This piece rides up and down a round 27.92 mm post and carries a torch arm. Seen from the post's axis, rack teeth lie on one side and a 90 degree vee groove a quarter turn away; a 5 mm wide key, 36 mm long with its back 18 mm out, runs in the groove and needs adjusting. A pinion crosses level, 18.24 mm from the axis on the toothed side, in a 12 mm bush whose flange seats 33 mm from the middle. The arm's housing hangs from a vertical M8 bolt 37 mm from the post's axis, 45 degrees round from the teeth on the side away from the groove, against a 24 mm face, with a pin flattened to 12 mm that must not turn. The load is 42 N, tipping with up to 11 N m; it must lock by hand, and keep some drag when unlocked. 300 a year.

Several bosses at odd angles around one bore make this a casting. At 300 a year, investment casting in A356 avoids a costly steel die; bores and faces are machined afterwards.

The sleeve is 48 mm long with a 28 mm bore. Tipping by 11 N m puts about 11 / 0.032 = 340 N on each end. Loose on the post, the 0.08 mm play would let it lean 0.08 / 48; the screws that set the lasting drag close the bore and take that up, even when it is unlocked.

A 2 mm slit runs through a lug 43 mm high. Two M4 screws near its ends set the lasting drag, and an M6 hand screw between them locks.

Against turning, the key sits in a broached 5 mm slot, backed by a rib with two M4 set screws.

The pinion's boss is bored 12 mm from one side only, so its blind end keeps the pinion in. The swivel boss has an 8 mm hole and, from below, a 12 mm wide pocket 6 mm deep that holds the pin's flats.

The part in build123d (millimetres):

```python
"""Slider."""

import math
from build123d import *

CLEAR = {2.5: 2.9, 3: 3.4, 4: 4.5, 5: 5.5, 6: 6.6}
LEAD_IN = 0.4  # chamfer at the mouth of a seat


def both(v):
    return (-v, v)


def polar(r, degrees):
    return (r * math.cos(math.radians(degrees)), r * math.sin(math.radians(degrees)))


MODULE = 0.8
TEETH = 12
SHIFT = 0.3
MESH = MODULE * (TEETH / 2 + SHIFT)  # pinion axis to the rack's pitch line
PINION_ROOM = 7.8
PINION_BOSS_D, PINION_BOSS_L, PINION_BORE = 18, 33, 12
BUSH_SCREW = 21
POST_BORE = 28
GIB_W = 5
GIB_BACK = 18
GIB_SCREWS = both(12)
GIB_SLOT_TO, GIB_RIB_W, GIB_RIB_TO, GIB_RIB_H = GIB_BACK + 0.4, 12, 24, 40
POST_PITCH_R = POST_BORE / 2 - MODULE
SLEEVE_D, SLEEVE_LOW, SLEEVE_TOP = 36, -24, 24
LIFT_PINION_X = -POST_PITCH_R - MESH
LUG_X, LUG_T, LUG_H, LUG_SCREW_X, LUG_SCREW_Z, LUG_BOSS_D, LUG_BOSS_T = 30, 14, 43, 24, 16, 13, 20
SLIT = 2
SWIVEL_R, SWIVEL_AT, SWIVEL_D, SWIVEL_H = 37, 225, 27, 17
SWIVEL_XY = polar(SWIVEL_R, SWIVEL_AT)
SWIVEL_PAD_D, SWIVEL_PAD, SWIVEL_BOLT = 24, 1, 8
SWIVEL_FLATS = 12
SWIVEL_POCKET, SWIVEL_POCKET_DEEP = (18, SWIVEL_FLATS, 3.5), 6
PINION_CAP = 12
CAST_STOCK, CORE_STOCK = 0.6, 0.4


def rounded(corners):
    """A closed outline through corners (u, v) or (u, v, radius), as (start, end, centre or None, turn) for each line and arc."""
    bends = []
    for before, here, after in zip(corners[-1:] + corners[:-1], corners, corners[1:] + corners[:1]):
        at, radius = Vector(*here[:2]), here[2] if len(here) > 2 else 0
        back, on = (Vector(*before[:2]) - at).normalized(), (Vector(*after[:2]) - at).normalized()
        half = math.radians(back.get_angle(on)) / 2
        leg = radius / math.tan(half)
        centre = at + (back + on).normalized() * (radius / math.sin(half)) if radius else None
        bends.append((at + back * leg, at + on * leg, centre, 1 if on.cross(back).Z > 0 else -1))
    path = []
    for bend, following in zip(bends, bends[1:] + bends[:1]):
        if bend[2] is not None:
            path.append(bend)
        if (following[0] - bend[1]).length > 1e-6:
            path.append((bend[1], following[0], None, 0))
    return path


def outline(corners, plane=Plane.XY):
    with BuildSketch(plane) as sketch:
        with BuildLine():
            for start, end, centre, _ in rounded(corners):
                if centre is None:
                    Line(start, end)
                else:
                    ThreePointArc(start, centre + ((start + end) / 2 - centre).normalized() * (start - centre).length, end)
        make_face()
    return sketch.sketch


def oblong(length, width, radius=0, at=(0, 0)):
    return [(at[0] + u * length / 2, at[1] + v * width / 2, radius) for u, v in ((1, -1), (1, 1), (-1, 1), (-1, -1))]


def facing(origin, way):
    return Location(Plane(origin, z_dir=way))


def turned(profile, plane=Plane.XZ, axis=Axis.Z):
    """Revolves corners (r, along)."""
    revolve(outline(profile, plane), axis)


def turned_at(profile, start, way):
    plane = Plane(start, z_dir=way)
    turned(profile, Plane(start, x_dir=plane.x_dir, z_dir=-plane.y_dir), Axis(start, way))


def peg(d, length, start, way, edge=0):
    """A round boss with its edges eased."""
    turned_at([(0, 0), (d / 2, 0, edge), (d / 2, length, edge), (0, length)], start, way)


def seat(d, depth=None):
    """A bore with a lead-in."""
    CounterSinkHole(d / 2, d / 2 + LEAD_IN, depth, 90)


def blend(part, radius):
    """Fillets the inside corners that the last feature has made."""
    fillet([e for e in part.edges(Select.NEW) if e.length > radius], radius)


def pinion_boss(stock):
    r = PINION_BOSS_D / 2
    return [(0, -PINION_CAP), (r, -PINION_CAP, 2.5), (r, PINION_BOSS_L + stock), (0, PINION_BOSS_L + stock)]


def slider_casting(stock=CAST_STOCK):
    """The post runs along z, the pinion along y; the swivel boss stands on the parting at z = 0."""
    lug = oblong(LUG_X, LUG_H, 4, (LUG_X / 2, 0))
    with BuildPart() as slider:
        peg(SLEEVE_D, SLEEVE_TOP - SLEEVE_LOW, (0, 0, SLEEVE_LOW), (0, 0, 1), 1)
        extrude(outline(lug, Plane.XZ), LUG_T / 2, both=True)
        blend(slider, 1.2)
        turned_at(pinion_boss(stock), (LIFT_PINION_X, 0, 0), (0, 1, 0))
        blend(slider, 1.2)
        extrude(outline(oblong(GIB_RIB_W, GIB_RIB_H, 4), Plane.XZ), GIB_RIB_TO, dir=(0, 1, 0))
        blend(slider, 0.8)
        peg(LUG_BOSS_D, LUG_BOSS_T, (LUG_SCREW_X, -LUG_BOSS_T / 2, 0), (0, 1, 0), 0.8)
        with Locations(Rotation(0, 0, SWIVEL_AT)):
            Box(SWIVEL_R, 16, SWIVEL_H - 2, align=(Align.MIN, Align.CENTER, Align.MIN))
        fillet(slider.edges(Select.NEW).sort_by(Axis.Z)[-1], 1.2)
        r, pad = SWIVEL_D / 2, SWIVEL_PAD_D / 2
        boss = [(0, -SWIVEL_PAD - stock), (pad, -SWIVEL_PAD - stock), (pad, 0), (r, 0), (r, SWIVEL_H - 1, 0.8), (pad, SWIVEL_H - 1), (pad, SWIVEL_H + stock), (0, SWIVEL_H + stock)]
        turned_at(boss, (*SWIVEL_XY, 0), (0, 0, 1))
        Hole(POST_BORE / 2 - CORE_STOCK)
    return slider.part


casting = slider_casting(0)
with BuildPart() as slider:
    add(casting)
    with Locations(facing((0, 0, SLEEVE_LOW), (0, 0, -1))):
        seat(POST_BORE)
    with Locations(SWIVEL_XY):
        Hole(SWIVEL_BOLT / 2)
    extrude(outline(oblong(*SWIVEL_POCKET, SWIVEL_XY), Plane.XY.offset(-SWIVEL_PAD)), SWIVEL_POCKET_DEEP, dir=(0, 0, 1), mode=Mode.SUBTRACT)
    Box(GIB_W, GIB_SLOT_TO, 100, align=(Align.CENTER, Align.MIN, Align.CENTER), mode=Mode.SUBTRACT)
    with Locations(*[facing((0, GIB_RIB_TO, z), (0, 1, 0)) for z in GIB_SCREWS]):
        Hole(4 / 2, GIB_RIB_TO / 2)
    with Locations(facing((LIFT_PINION_X, PINION_BOSS_L, 0), (0, 1, 0))):
        seat(PINION_BORE, PINION_BOSS_L + PINION_ROOM)
    with Locations(facing((LIFT_PINION_X, BUSH_SCREW, -PINION_BOSS_D / 2), (0, 0, -1))):
        Hole(3 / 2, PINION_BOSS_D / 2)
    for size, heights in ((4, both(LUG_SCREW_Z)), (6, (0,))):
        with Locations(*[facing((LUG_SCREW_X, LUG_BOSS_T, z), (0, 1, 0)) for z in heights]):
            CounterBoreHole(size / 2, CLEAR[size] / 2, LUG_BOSS_T)
    Box(2 * LUG_X, SLIT, 100, align=(Align.MIN, Align.CENTER, Align.CENTER), mode=Mode.SUBTRACT)

result = slider.part
```
